- Holds a servo motor in line with a drive shaft and encloses the coupling between them.
- Datum: the drive block's side face and the shaft's axis, which lies 31 above the machine frame.
- Block: bore 28 with a ball bearing whose outer ring lies 4.5 deep and must be kept in. Four M5 threads at ±18 along and ±8.5 up. The 12 mm shaft stands 21.5 out.
- Coupling: 30 diameter, from 10.5 to 45.5 out, hubs 11 long, spider bored for the shaft. Each hub has a clamp screw 5 from its outer end, to be tightened after the motor is on.
- Motor: 60 square, 1.5 kg, pilot 50 x 3, four screws on a 70 circle, shaft 14 x 30.
- A lead clip needs an M3 thread on the side along the module.
- Torque 3.82 N m peak. Dusty, dry. 200 a year.

Length comes first. The motor's 30 mm shaft must fill its hub, which starts 34.5 mm out, without touching the drive shaft at 21.5. Any length from 51.5 to 64.5 does that; 56 leaves 4.5 mm between the shaft ends.

Outside it is 60 mm square like the motor, so it clears the frame by 1 mm. I mill it from 6061 bar. A spigot 27.96 in diameter and 4.3 long centres it in the bearing's bore and stops the outer ring with 0.2 mm play. The far end is bored 50 for the pilot.

The four M5 heads sit inside on an 8 mm floor. They reach a radius of 24.2, which the 49.4 mm bore just clears, and leave 0.7 mm to the coupling.

A window 28 x 33 in the top spans 11.5 to 44.5 mm out, so a key reaches both clamp screws, at 15.5 and 40.5. A recess 2.66 deep takes a flush lid on two M3 screws, with a notch to pry it out. A notch only as deep as the recess would let a blade meet the lid's edge but not get under it, so the notch is sunk 3.66 deep, 1 mm below the lid. It ends 4.5 mm short of the window, so the lid still seats all round.

The model, in build123d:

```python
"""Coupling housing. Along z from the drive block to the motor; y is up."""

import math
from dataclasses import dataclass
from build123d import *

WIDTH = 65
HALF = WIDTH / 2
LEAD_IN = 0.3
DRIVE_BEARING = (12, 28, 8)
SHOULDER_Y = 20
MOTOR_W = 60
PILOT_D = 50
MOTOR_PCD = 70
HOUSING_L, HOUSING_R = 56, 5
HOUSING_FLOOR, HOUSING_BORE, PILOT_SEAT, SHAFT_WAY = 8, 49.4, 4, 22
NOSE_D, NOSE_L = DRIVE_BEARING[1] - 0.04, HALF - SHOULDER_Y - DRIVE_BEARING[2] - 0.2  # the spigot that stops the outer ring, with play for the block's extruded width
LID_W, LID_T, LID_R, LID_SCREW = 47, 2.66, 3.3, 18.5
WINDOW_W, WINDOW_L, WINDOW_DEPTH = 28, 33, 11
CLIP_Y = 18
CLIP_Z = 44
THREAD_PITCH = {3: 0.5, 4: 0.7, 5: 0.8}
DRILL_POINT = 140


@dataclass
class Holes:
    """Like holes: their mouths, the way they go in, and their sizes."""

    at: list
    way: tuple
    d: float
    depth: float
    through: bool = False
    thread: float = 0  # length of thread; d is then its size
    reamed: float = 0  # length reamed to d
    counterbore: tuple = ()  # diameter, depth
    countersink: float = 0

    @property
    def drill(self):
        return round(self.d - THREAD_PITCH[self.d] if self.thread else self.d - 0.2 if self.reamed else self.d, 1)


def both(a, b):
    """The four corners at +-a, +-b."""
    return [(-a, -b), (a, -b), (a, b), (-a, b)]


X = (1, 0, 0)
Z = (0, 0, 1)
NX = (-1, 0, 0)
NY = (0, -1, 0)
NZ = (0, 0, -1)
SIDES = (-1, 1)
MOUNT = both(18, 8.5)  # the same on both sides of the drive block, so that the motor can change sides
MOTOR_BOLTS = both(*[MOTOR_PCD / 2 * math.sqrt(0.5)] * 2)
HOUSING_MOUNT = Holes([(x, y, 0) for x, y in MOUNT], Z, 5.5, HOUSING_FLOOR, through=True)
HOUSING_MOTOR = Holes([(x, y, HOUSING_L) for x, y in MOTOR_BOLTS], NZ, 4, 13, thread=10.5)
HOUSING_LID = Holes([(s * LID_SCREW, MOTOR_W / 2 - LID_T, HOUSING_L / 2 - s * LID_SCREW) for s in SIDES], NY, 3, 7.8, thread=6.3)
HOUSING_CLIP = Holes([(MOTOR_W / 2, CLIP_Y, CLIP_Z)], NX, 3, 9, thread=7.3)
LID_NOTCH = Holes([(0, MOTOR_W / 2, (HOUSING_L - LID_W) / 2)], NY, 0, 0, counterbore=(5, LID_T + 1))  # a blade gets 1 under the lid


def drill(*groups):
    """Cuts holes in the piece being built."""
    for h in groups:
        sunk = h.counterbore[1] if h.counterbore else 0
        with Locations(*[Plane(at, z_dir=h.way).location for at in h.at]):
            if h.counterbore:
                rod(*h.counterbore, mode=Mode.SUBTRACT)
            if h.d:
                rod(h.drill, h.depth, mode=Mode.SUBTRACT)
            if h.thread or h.reamed:
                rod(h.d, h.thread or h.reamed, mode=Mode.SUBTRACT)
            if h.countersink:
                with Locations((0, 0, sunk)):
                    Cone(h.countersink / 2, h.d / 2, (h.countersink - h.d) / 2, align=STANDING, mode=Mode.SUBTRACT)
            if h.d and not h.through:
                with Locations((0, 0, h.depth)):
                    Cone(h.drill / 2, 0, h.drill / 2 / math.tan(math.radians(DRILL_POINT / 2)), align=STANDING, mode=Mode.SUBTRACT)


STANDING = (Align.CENTER, Align.CENTER, Align.MIN)


def rod(d, length, z=0, mode=Mode.ADD):
    """A cylinder that stands on height z."""
    with Locations((0, 0, z)):
        Cylinder(d / 2, length, align=STANDING, mode=mode)


def outline(points, radius=0, mirrored=False):
    """A sketch through corner points; mirrored: they are its right half."""
    points = [*points, *[(-u, v) for u, v in reversed(points)]] if mirrored else points
    with BuildSketch() as sketch:
        with BuildLine():
            Polyline(*points, close=True)
        make_face()
        if radius:
            fillet(sketch.vertices(), radius)
    return sketch.sketch


def pad(plane, width, height, radius, amount, at=(0, 0), mode=Mode.ADD):
    """Extrudes a rectangle with round corners from a plane."""
    with BuildSketch(plane) as sketch:
        with Locations(at):
            RectangleRounded(width, height, radius)
    extrude(sketch.sketch, amount, dir=plane.z_dir, mode=mode)


def turned(points, mode=Mode.ADD):
    """Revolves a profile of (radius, z) points."""
    revolve(Plane.XZ * outline(points), Axis.Z, mode=mode)


def bearing_nose():
    """The spigot that enters the bearing's seat and stops its outer ring."""
    turned([(0, 0), (0, -NOSE_L), (NOSE_D / 2 - LEAD_IN, -NOSE_L), (NOSE_D / 2, LEAD_IN - NOSE_L), (NOSE_D / 2, 0)])


top = Plane((0, MOTOR_W / 2, HOUSING_L / 2), x_dir=X, z_dir=NY)
with BuildPart() as housing:
    pad(Plane.XY, MOTOR_W, MOTOR_W, HOUSING_R, HOUSING_L)
    bearing_nose()
    turned([(0, -NOSE_L), (SHAFT_WAY / 2, -NOSE_L), (SHAFT_WAY / 2, HOUSING_FLOOR), (HOUSING_BORE / 2, HOUSING_FLOOR), (HOUSING_BORE / 2, HOUSING_L - PILOT_SEAT),
            (PILOT_D / 2, HOUSING_L - PILOT_SEAT), (PILOT_D / 2, HOUSING_L - LEAD_IN), (PILOT_D / 2 + LEAD_IN, HOUSING_L), (0, HOUSING_L)], Mode.SUBTRACT)
    pad(top, LID_W + 0.5, LID_W + 0.5, LID_R + 0.25, LID_T, mode=Mode.SUBTRACT)
    pad(top, WINDOW_W, WINDOW_L, 3.5, WINDOW_DEPTH, mode=Mode.SUBTRACT)
    drill(HOUSING_MOUNT, HOUSING_MOTOR, HOUSING_LID, LID_NOTCH, HOUSING_CLIP)

result = housing.part
```
